Please draw the round face plate of a welding turntable, 762 mm across. It carries 454 kg with the centre up to 152 mm off the axis, in any attitude, under heat and spatter. Datum: the axis and the upper face.

From below it sits on a spindle flange, 176 mm across, with eight M10 screws on a 140 mm circle put in from above. The spindle's pilot is 49.96 mm and 11 mm high; above it, fixtures centre in the same 50 mm hole. A skirt, 640 mm across outside and 5 mm thick, and four closed troughs are fixed underneath for good; they keep spatter off the gears below.

Fixtures use DIN 508 nuts for 18 mm slots, 28 mm square below, put in from above and slid out to 240 mm radius, in four directions. In those directions a work holder also has M16 bolts at radii 165, 215, 265, 315 and 365 mm; their ends can come 18.3 mm below the face. Production is 60 a year.

Welding a skirt and troughs under a plate bends it, so I cut the disc thicker and face it to 19 mm afterwards. S355 resists denting and welds well. The 50 mm hole is finished after welding too. A recess 184 mm across and 1 mm deep gives the spindle a true seat.

The four slots are 18 mm wide and run from 125 to 274 mm radius. Each starts in a 42 mm eye, because the nut's 28 mm square measures 39.6 mm across its corners. The slots also let in the ends of the M16 bolts at the three inner radii. At 315 and 365 mm, beyond the slots, the plate has 18 mm through holes for them. Running the slots out that far would take them past the skirt, where no trough closes them. The holes at 315 mm span 306 to 324 mm and the skirt's wall stands at 315 to 320 mm, so 9 mm of each, left open, would let spatter in toward the gears. A 3 mm steel plate, 30 x 15 mm, therefore closes each of these four holes from below, inside the skirt. Its outer corners touch the skirt, and the 0.4 mm gap between them is welded shut. The plates are welded all round from below, before the face is machined. The bolts' ends stay 0.7 mm above them.

The eight spindle screws are countersunk, so the face stays flat for the work.

The model, in build123d:

```python
"""Table. Its axis is z; the disc's underside lies on z = 0 and the upper face, the brief's datum, on z = 19."""

import math
from collections import namedtuple
from build123d import *

def sin(degrees):
    return math.sin(math.radians(degrees))


def cos(degrees):
    return math.cos(math.radians(degrees))


def tan(degrees):
    return math.tan(math.radians(degrees))


def bolt_circle(count, diameter, first=0, centre=(0, 0)):
    angles = [first + 360 * k / count for k in range(count)]
    return [(centre[0] + diameter / 2 * cos(a), centre[1] + diameter / 2 * sin(a)) for a in angles]


ON = (Align.CENTER, Align.CENTER, Align.MIN)
UNDER = (Align.CENTER, Align.CENTER, Align.MAX)
FLIP = Rot(180, 0, 0)
PITCH = {3: 0.5, 4: 0.7, 5: 0.8, 6: 1, 8: 1.25, 10: 1.5, 12: 1.75, 16: 2, 20: 1.5}  # M20 is a fine thread
TAP_DRILL = {3: 2.5, 4: 3.3, 5: 4.2, 6: 5, 8: 6.8, 10: 8.5, 12: 10.2, 16: 14, 20: 18.5}
CLEAR = {3: 3.4, 4: 4.5, 5: 5.5, 6: 6.6, 8: 9, 10: 11, 12: 13.5, 16: 17.5}
COUNTERSINK = {CLEAR[10]: 22.6, CLEAR[12]: 27.1}
Holes = namedtuple("Holes", "spots z d depth kind side plane", defaults=("plain", 1, Plane.XY))


def mouths(holes, lift=0):
    """A place at each hole, lifted off its mouth, with z out of the metal."""
    turn = Location() if holes.side > 0 else FLIP
    return [holes.plane.location * Pos(x, y, holes.z + holes.side * lift) * turn for x, y in holes.spots]


def drilled_depth(holes):
    return holes.depth + 2 * PITCH[holes.d]


def drill(*patterns):
    """Takes hole patterns out of the part that is being built."""
    for holes in patterns:
        with Locations(*mouths(holes)):
            Cylinder(holes.d / 2, holes.depth, align=UNDER, mode=Mode.SUBTRACT)
            if holes.kind == "countersunk":
                Cone(0, COUNTERSINK[holes.d] / 2, COUNTERSINK[holes.d] / 2, align=UNDER, mode=Mode.SUBTRACT)
            if holes.kind == "blind":
                core = TAP_DRILL[holes.d] / 2
                Cylinder(core, drilled_depth(holes), align=UNDER, mode=Mode.SUBTRACT)
                with Locations((0, 0, -drilled_depth(holes))):
                    Cone(0, core, core / tan(70), align=UNDER, mode=Mode.SUBTRACT)


TABLE_D, TABLE_T, TABLE_PILOT_D = 762, 19, 50
SEAT_RECESS_D, SEAT_RECESS = 184, 1  # milled for the spindle after welding
SLOT_W, SLOT_FROM, SLOT_TO, SLOT_EYE_D = 18, 125, 265, 42  # DIN 508 nuts go in from above, through the eye
TABLE_SPOTS = bolt_circle(8, 140, 22.5)
TABLE_HOLES = Holes(TABLE_SPOTS, TABLE_T, CLEAR[10], TABLE_T, "countersunk")
JAW_STATIONS = (365, 315, 265, 215, 165)
BOLT_RELIEFS = Holes([p for r in JAW_STATIONS if r > SLOT_TO for p in bolt_circle(4, 2 * r)], TABLE_T, SLOT_W, TABLE_T)  # for the ends of the work holder's M16 bolts, beyond the slots
SKIRT_INSIDE_R = 315
HOLE_COVER_L, HOLE_COVER_W, HOLE_COVER_T = 30, 15, 3  # welded under the holes that the skirt's wall crosses
HOLE_COVER_TO = math.sqrt(SKIRT_INSIDE_R ** 2 - HOLE_COVER_L ** 2 / 4)  # the outer edge, whose corners touch the skirt


def table_face(pilot):
    with BuildSketch() as face:
        Circle(TABLE_D / 2)
        Circle(pilot / 2, mode=Mode.SUBTRACT)
        with PolarLocations((SLOT_FROM + SLOT_TO) / 2, 4):
            SlotCenterToCenter(SLOT_TO - SLOT_FROM, SLOT_W, mode=Mode.SUBTRACT)
        with PolarLocations(SLOT_FROM, 4):
            Circle(SLOT_EYE_D / 2, mode=Mode.SUBTRACT)
    return face.sketch


with BuildPart() as table:
    extrude(table_face(TABLE_PILOT_D), amount=TABLE_T)
    Cylinder(SEAT_RECESS_D / 2, SEAT_RECESS, align=ON, mode=Mode.SUBTRACT)
    drill(TABLE_HOLES, BOLT_RELIEFS)
    with PolarLocations(HOLE_COVER_TO - HOLE_COVER_W / 2, 4):
        Box(HOLE_COVER_W, HOLE_COVER_L, HOLE_COVER_T, align=UNDER)  # keeps spatter out of the skirt

result = table.part
```
